This is the fixed upright to the right of the door on a steel high-voltage cubicle, 1760 mm high. Sizes are from the middle of the cubicle's front and its lower edge. The door's free edge is at 205 mm and needs a 4 mm gap; the cubicle's side wall has its outer face at 399 mm and begins 20 mm behind the front. Two door locks, at heights of 378 and 1444 mm, each swing a 3 mm thick cam that must catch behind the upright, 20 to 23 mm back from the front. An inner safety screen is held by three screws, one of them in this upright, 42 mm back and 910 mm up. The front also carries a 22 mm key socket at 260 / 1550, an M6 earth screw at 335 / 100 and a glued plate of 112 x 76 mm. Indoors; 40 a year.

One folded sheet can be post, door jamb and lock keep together. I use 2 mm S235, laser-cut with every hole and bent twice into a face with two flanges. The face runs from 209 to 399 mm, which leaves the 4 mm door gap and ends flush with the side wall.

The outer flange is 20 mm deep and meets the edge of the side wall for welding. The inner one is 60 mm deep, because it must reach back past the screen's screw at 42 mm, and the extra depth stiffens the free edge.

The cams pass through two slots in the inner flange, 5 mm wide for a 3 mm cam and 110 mm long for its swing. No separate keeps are needed. The screen's screw cuts its own thread in a 3.8 mm hole. The face has a 22.5 mm hole for the socket and a 5.4 mm one for the thread-forming earth screw. The usual 5 mm would be 0.4 mm too small: it suits a cut M6 thread, and a thread-forming screw would bind in it before its head seats on the earth lug.

The model, in build123d:

```python
"""Plain stile."""

import math
from build123d import *

TAPPING_PILOT = 3.8
EARTH_PILOT = 5.4  # for a thread-forming M6 screw in 2 mm steel
SHEET = 2
TIE_SLOT = (5, 14)
TIE_PITCH = 20
DOOR_D = 20
DOOR_GAP = 4
HATCH_HOLE = 22
CUBICLE_W = 800
CUBICLE_D = 800
CUBICLE_H = 1760
SIDE_H = 1700
EDGE = CUBICLE_W / 2 - 1
STILE_D = 60
CAM_SLOT = (5, 110)
RELAY_D, RELAY_SIDE_H = 950, 1850  # depth and side height of deeper cubicles, which have other uprights
MOUNT_BACK = 30
INSULATOR_H = 130
INSULATOR_ROW = 210
CONTACT_T = 6
TONGUE_OUT = 60
TONGUE_DOWN = 40
LUG_DOWN = 100
BLADE_Y = -INSULATOR_H - TONGUE_OUT
SHAFT_Y = -35
CRANK_R = 60
EARTH_BLADE_L = 230
SWITCH_CRANK_R = 50
PAWL_Y = 46
PAWL_UP = 170
PAWL_PIN_TAIL = 10
FUSE_BODY = 292
FUSE_CAP = (45, 33)
FUSE_PITCH = FUSE_BODY + FUSE_CAP[1]
SWITCH_Z = 1270
BUS_ISOLATOR_Z, LINE_ISOLATOR_Z = SWITCH_Z + RELAY_SIDE_H - SIDE_H, 480
VT_ISOLATOR_Z = BUS_ISOLATOR_Z - LUG_DOWN
PIVOT_Y = -50
HANDLE_SWING = 140
SHORT_SWING = 120  # for two handles that stand close over each other
ARM_R = 36
ARM_SETTINGS = (-25, 0, 25, 50)
LEVER_T = 10
ROD_X = (6, 16)
DRIVE_BOLTS = [(x, z) for x in (-38, 38) for z in (-88, 38)]
BOND_Z = -185  # earth screw under each drive
ROD_SLOTS = {-25: (-120, 30), 0: (-85, 30), 25: (-65, 55), 50: (-55, 90)}
DRIVE_HOLE = 9
DOOR_Z = (65, CUBICLE_H - 3)
HATCH_LOCK = 75
HATCH_SCREW = -68
LAMP_OPENING = (64, 110)
RIVET_HOLE = 3.2
SCREEN_SCREW_Y = 42
SCREEN_ZS = (170, 1650)
GUARD_Z = 1100
SWITCH_FRONT = {
    "doors": {"door": {"xs": (-275, 205), "zs": DOOR_Z, "hinge": -1, "hinges": (268, 1545), "locks": (378, 1444), "key": 1444}},
    "drives": {"switch": "Switch rod", "earthing": "Earthing rod"}, "interlock": "Switch",
    "hatch": (-342, 1032), "plate": (312, 1692), "bond": (335, 100), "fittings": {"Lamp switch": [(-342, 855)], "Key socket": [(260, 1550)]},
    "holes": [(-364, 1652), (-307, 1652)], "screen": ("Switch guard", [(-1, SCREEN_ZS[1]), (1, GUARD_Z + 70)]),
}
LOOP_FRONT = {**SWITCH_FRONT, "drives": {}, "screen": ("Loop screen", [*((-1, z) for z in SCREEN_ZS), (1, sum(SCREEN_ZS) / 2)])}
CUT_OUTS = {  # the others take the 22 mm hole
    "Protection relay": (150, 182), "Voltmeter": (112, 112), "Flag relay": (46, 32), "Twin lamp": (20, 54), "Control switch": (46, 46),
    "Cam switch": (46, 46), "Lamp switch": (12, 30), "Test socket": (40, 16), "Trip lever": (40, 16), "Blanking cover": (50, 108), "Meter window": (340, 214), "Power meter": (92, 92),
    "Auxiliary fuse switch": (90, 140),
}
DEVICE_HOLE = 22.5
TRUNK_Y = 42
TRUNK_TOP = 1700
CUT = Mode.SUBTRACT
AXES = {"x": (Plane.YZ, Vector(1, 0, 0)), "y": (Plane.XZ, Vector(0, 1, 0)), "z": (Plane.XY, Vector(0, 0, 1))}


def about(size, middle=0):
    return middle - size / 2, middle + size / 2


def grid(us, vs):
    return [(u, v) for u in us for v in vs]


def polar(centre, radius, angle):
    return centre[0] + radius * math.cos(math.radians(angle)), centre[1] + radius * math.sin(math.radians(angle))


def bearing(start, end):
    return math.degrees(math.atan2(end[1] - start[1], end[0] - start[0]))


def elbow(centre, arm, pin, link, side):
    """The angle of an arm about centre whose tip a link ties to pin."""
    far = math.dist(centre, pin)
    return bearing(centre, pin) + side * math.degrees(math.acos((arm**2 + far**2 - link**2) / (2 * arm * far)))


def slab(sketch, axis, span, mode=Mode.ADD):
    """Extrudes a sketch, drawn on the other two axes, over a span of this one."""
    plane, way = AXES[axis]
    extrude(Pos(way * min(span)) * plane.location * sketch, abs(span[1] - span[0]), dir=way, mode=mode)


def block(xs, ys, zs, mode=Mode.ADD):
    with Locations(tuple(sum(span) / 2 for span in (xs, ys, zs))):
        Box(*(abs(span[1] - span[0]) for span in (xs, ys, zs)), mode=mode)


def boss(d, axis, span, spots=((0, 0),), mode=Mode.ADD):
    with BuildSketch() as discs:
        with Locations(*spots):
            Circle(d / 2)
    slab(discs.sketch, axis, span, mode)


def drill(d, axis, span, spots=((0, 0),)):
    boss(d, axis, span, spots, CUT)


def oblong(w, h, r=0, spots=((0, 0),)):
    with BuildSketch() as shape:
        with Locations(*spots):
            if 2 * r >= min(w, h):
                SlotOverall(max(w, h), min(w, h), rotation=90 * (h > w))
            elif r:
                RectangleRounded(w, h, r)
            else:
                Rectangle(w, h)
    return shape.sketch


def folded(points, t, r=None):
    """The section of a strip of thickness t whose middle runs through points, bent to an inside radius r."""
    path, middle = [Vector(*p) for p in points], (r or t) + t / 2
    ways = [(b - a).normalized() for a, b in zip(path, path[1:])]
    lefts = [Vector(-w.Y, w.X) for w in ways]
    with BuildSketch() as section:
        with BuildLine():
            for off in about(t):
                last = path[0] + lefts[0] * off
                for k, corner in enumerate(path[1:-1]):
                    turn = math.atan2(ways[k].cross(ways[k + 1]).Z, ways[k].dot(ways[k + 1]))
                    radius = math.copysign(middle, turn)
                    centre = corner - ways[k] * radius * math.tan(turn / 2) + lefts[k] * radius
                    arc = [centre + n * (off - radius) for n in (lefts[k], (lefts[k] + lefts[k + 1]).normalized(), lefts[k + 1])]
                    Line(last, arc[0])
                    ThreePointArc(*arc)
                    last = arc[2]
                Line(last, path[-1] + lefts[-1] * off)
            for k in (0, -1):
                Line(path[k] - lefts[k] * t / 2, path[k] + lefts[k] * t / 2)
        make_face()
    return section.sketch


def linkage(x, z, shaft, swing=HANDLE_SWING, arm=CRANK_R):
    """A hand drive at x, z that turns a shaft at (y, z) through a rod: the lever hole to use, the rod, and the pins with the handle up and down."""
    pivot = (PIVOT_Y, z)
    slope = bearing(pivot, shaft) + math.degrees(math.asin(arm / math.dist(pivot, shaft)))
    setting = min(ARM_SETTINGS, key=lambda a: abs(a - slope))
    pins = [polar(pivot, ARM_R, 270 + setting + a) for a in about(swing)]
    half = math.degrees(math.asin(math.dist(*pins) / (2 * arm)))
    length = 5 * round(math.dist(pins[0], polar(shaft, arm, slope + 90 + half)) / 5)
    cranks = [elbow(shaft, arm, pin, length, -1) % 360 for pin in pins]
    return {"x": x, "z": z, "shaft": shaft, "swing": swing, "setting": setting, "rod": length, "pins": pins, "cranks": cranks, "arm": arm}


def earthing(x, z, depth, contact_z, proud=0, shut=0, swing=HANDLE_SWING):
    """The same for an earthing shaft whose blades, at the angle shut, meet tongues at contact_z."""
    contact = (depth - MOUNT_BACK + BLADE_Y - proud, contact_z)
    return {**linkage(x, z, polar(contact, -EARTH_BLADE_L, shut), swing), "shut": shut}


ROTOR_Y = RELAY_D - MOUNT_BACK + BLADE_Y
TERMINAL_Z = SWITCH_Z - INSULATOR_ROW - FUSE_PITCH
VT_TERMINAL_Z = VT_ISOLATOR_Z - INSULATOR_ROW
DRIVES = {
    "Switch rod": linkage(328, 1297, (CUBICLE_D - MOUNT_BACK + SHAFT_Y, SWITCH_Z), arm=SWITCH_CRANK_R),
    "Earthing rod": earthing(328, 783, CUBICLE_D, TERMINAL_Z - TONGUE_DOWN),
    "Fuse isolator rod": linkage(328, 1297, (CUBICLE_D - MOUNT_BACK + BLADE_Y, SWITCH_Z)),
    "Bus isolator rod": linkage(-344, 1100, (ROTOR_Y, BUS_ISOLATOR_Z)),
    "Line isolator rod": linkage(344, 1100, (ROTOR_Y, LINE_ISOLATOR_Z)),
    "Breaker earthing rod": earthing(-344, 565, RELAY_D, BUS_ISOLATOR_Z - INSULATOR_ROW - TONGUE_DOWN, CONTACT_T),
    "Line earthing rod": earthing(344, 565, RELAY_D, LINE_ISOLATOR_Z - INSULATOR_ROW - TONGUE_DOWN, CONTACT_T),
    "VT isolator rod": linkage(-344, 1330, (ROTOR_Y, VT_ISOLATOR_Z), SHORT_SWING),
    "VT earthing rod": earthing(-344, 920, RELAY_D, VT_TERMINAL_Z - TONGUE_DOWN, CONTACT_T, swing=SHORT_SWING),
    "Bus earthing rod": earthing(344, 920, RELAY_D, VT_ISOLATOR_Z + INSULATOR_ROW + TONGUE_DOWN, shut=-35),
}
PAWL_SPOT = (PAWL_Y, DRIVES["Earthing rod"]["shaft"][1] + PAWL_UP)


def drives_of(front):
    return {name: {**DRIVES[rod], "x": front.get("drive x", DRIVES[rod]["x"]), "keyed": "keyed" in front} for name, rod in front["drives"].items()}


def cut_outs(devices):
    for device, spots in devices.items():
        if device in CUT_OUTS:
            slab(oblong(*CUT_OUTS[device], 0, spots), "y", (0, SHEET), CUT)
        else:
            drill(DEVICE_HOLE, "y", (0, SHEET), spots)


def trunk_slots(origin):
    return oblong(*TIE_SLOT, TIE_SLOT[0], grid(about(TIE_PITCH, TRUNK_Y - origin), [TRUNK_TOP]))


front = LOOP_FRONT
s = 1

door = next(iter(front["doors"].values()))
x, z = front["hatch"]
inner, outer = door["xs"][s > 0] + s * (DOOR_GAP + SHEET / 2), s * (EDGE - SHEET / 2)
with BuildPart() as upright:
    slab(folded([(inner, STILE_D), (inner, SHEET / 2), (outer, SHEET / 2), (outer, DOOR_D)], SHEET), "z", (0, CUBICLE_H))
    drill(TAPPING_PILOT, "x", about(SHEET, inner), [(SCREEN_SCREW_Y, at) for side, at in front["screen"][1] if side == s])
    if s != door["hinge"]:
        cams = [(DOOR_D + CAM_SLOT[0] / 2, lock) for leaf in front["doors"].values() for lock in leaf["locks"]]
        slab(oblong(*CAM_SLOT, CAM_SLOT[0], cams), "x", about(SHEET, inner), CUT)
    elif "relay door" in front["doors"]:
        slab(trunk_slots(0), "x", about(SHEET, inner), CUT)
    if s != door["hinge"] and "switch" in front["drives"]:
        drill(PAWL_PIN_TAIL, "x", about(SHEET, inner), [PAWL_SPOT])
    cut_outs(front["fittings"])
    slab(oblong(*LAMP_OPENING, 6, [(x, z)]), "y", (0, SHEET), CUT)
    drill(HATCH_HOLE, "y", (0, SHEET), [(x, z + HATCH_LOCK)])
    drill(TAPPING_PILOT, "y", (0, SHEET), [(x, z + HATCH_SCREW)])
    for drive in drives_of(front).values():
        x, z = drive["x"], drive["z"]
        drill(DRIVE_HOLE, "y", (0, SHEET), [(x + u, z + v) for u, v in DRIVE_BOLTS])
        block((x + ROD_X[0] - 1, x + ROD_X[1] + 3), (0, SHEET), [z + v for v in ROD_SLOTS[drive["setting"]]], CUT)
        block(about(LEVER_T, x), (0, SHEET), about(60, z), CUT)
        drill(EARTH_PILOT, "y", (0, SHEET), [(x - math.copysign(DRIVE_BOLTS[0][0], x), z + BOND_Z)])
    if "bond" in front:
        drill(EARTH_PILOT, "y", (0, SHEET), [front["bond"]])
    if "holes" in front:
        drill(RIVET_HOLE, "y", (0, SHEET), front["holes"])

result = upright.part
```
